A hand truck's tubular handle hinges at the head of its frame. When the truck is used as a flat trolley, a cross rod on the handle must lock into the frame so that the handle stands square. One of these plates lies on the outside of each rail. Positions are from the hinge axis, with the frame upright.

- The hinge is a 14 mm journal that turns through the plate.
- Two M6 bolts, 32 mm below and 33 mm above, clamp it between the rail and 10 mm long spacers.
- The rail's front is 18 mm ahead and its back 18 mm behind.
- The 12 mm rod comes to rest 75 mm behind and 36 mm above. It arrives moving forward and 5° upward.
- A 300 N push on the handle, 700 mm above the hinge, must be held by the two plates alone.
- Outdoors; 40,000 a year.

The push makes 210 N m. The notch's sides hold the rod square to its path, on a line 71 mm from the hinge: 2,960 N, or 1,480 N up or down on each plate. A flat blank of 3 mm S235 carries this in its own plane, so it needs no bend. It is pierced and blanked in one stroke, then zinc-plated.

The notch opens to the rear along the rod's path. It is 12.6 mm wide, 0.3 mm clear on each side of the rod, and flares to 18.6 mm at the mouth, so the rod finds its way in. Its round floor lies 1.3 mm beyond the rod, so the sides locate it.

The lip above the notch is the slimmer one, about 12 mm high. With the load 7 mm from its root it sees 1,480 × 7 / 72 = 144 MPa, against 235. The rod's bearing pressure is 41 MPa.

The journal hole is 14.3 mm and the bolt holes are 6.6 mm.

The part in CadQuery (millimetres):

```python
"""Head plate. Its notch takes the handle's cross rod as the frame comes down, and locks the handle square.

Here y runs back from the rail's front and z up from the truck's foot, so the hinge axis lies at y 18, z 942.
"""

import math
import cadquery as cq

SLOPE = 33
PLATE = 3
M6_HOLE = 6.6
RAIL_DEEP = 36
RAIL_MID = RAIL_DEEP / 2
AXLE_AT = (134, 118)
WHEEL_D = 254
PIVOT = (RAIL_MID, 942)
PIVOT_D = 14
HEAD_BOLT_Z = (910, 975)
HEAD_Z = (890, 993)
HEAD_ROD_AT = (55, 557)
SLEEVE_BELOW = 50
CASTOR_H = 155
COLLAR_H = 49
ROD_AT = (36, 179)
ROD_D = 12
FRAME = (
    cq.Location((0, 0, WHEEL_D / 2))
    * cq.Location((0, 0, 0), (1, 0, 0), SLOPE - 90)
    * cq.Location((0, -AXLE_AT[0], -AXLE_AT[1]))
)


def on_frame(x, y, z):
    return (FRAME * cq.Location((x, y, z))).toTuple()[0]


def turned(point, degrees):
    u, v = point
    c, s = math.cos(math.radians(degrees)), math.sin(math.radians(degrees))
    return u * c - v * s, u * s + v * c


def offset_from(origin, point, degrees):
    u, v = turned(point, degrees)
    return origin[0] + u, origin[1] + v


def bearing(a, b):
    return math.degrees(math.atan2(b[1] - a[1], b[0] - a[0]))


_, LEG_Y, PIVOT_Z = on_frame(0, *PIVOT)
DROP = PIVOT_Z - SLEEVE_BELOW - CASTOR_H - COLLAR_H
ROD = (LEG_Y + ROD_AT[0], ROD_AT[1])
BRACE_L = math.dist(on_frame(0, *HEAD_ROD_AT)[1:], ROD)
ROD_NEAR = (ROD_AT[0], ROD_AT[1] - PIVOT_Z + DROP)
REACH, SPAN = math.hypot(*ROD_NEAR), math.dist(PIVOT, HEAD_ROD_AT)
FLAT_WAY = bearing(PIVOT, HEAD_ROD_AT) + math.degrees(math.acos((REACH**2 + SPAN**2 - BRACE_L**2) / (2 * REACH * SPAN)))
ROD_FLAT = offset_from(PIVOT, (REACH, 0), FLAT_WAY)


def outline(corners, holes=()):
    """A face through corners (u, v, radius), less round holes (u, v, diameter)."""
    points = [(u, v) for u, v, _ in corners]
    face = cq.Sketch().polygon([*points, points[0]])
    for u, v, radius in corners:
        if radius:
            face = face.vertices(cq.selectors.NearestToPointSelector((u, v, 0))).fillet(radius).reset()
    for u, v, diameter in holes:
        face = face.push([(u, v)]).circle(diameter / 2, mode="s").reset()
    return face


HEAD_HOLES = [(RAIL_MID, z, M6_HOLE) for z in HEAD_BOLT_Z] + [(*PIVOT, PIVOT_D + 0.3)]

low, high = HEAD_Z
way = bearing(HEAD_ROD_AT, ROD_FLAT) - 90
half = ROD_D / 2 + 0.3
jaw = [(13, -17, 4), (13, -half - 3, 2), (4, -half, 6), (-half - 1, -half, half - 0.1), (-half - 1, half, half - 0.1), (4, half, 6), (13, half + 3, 2), (13, 21, 6)]
jaw = [(*offset_from(ROD_FLAT, (u, v), way), r) for u, v, r in jaw]

result = (
    cq.Workplane("YZ", origin=(-PLATE / 2, 0, 0))
    .placeSketch(outline([(1, low, 4), (94, low + 9, 6), *jaw, (1, high, 4)], HEAD_HOLES))
    .extrude(PLATE)
)
```
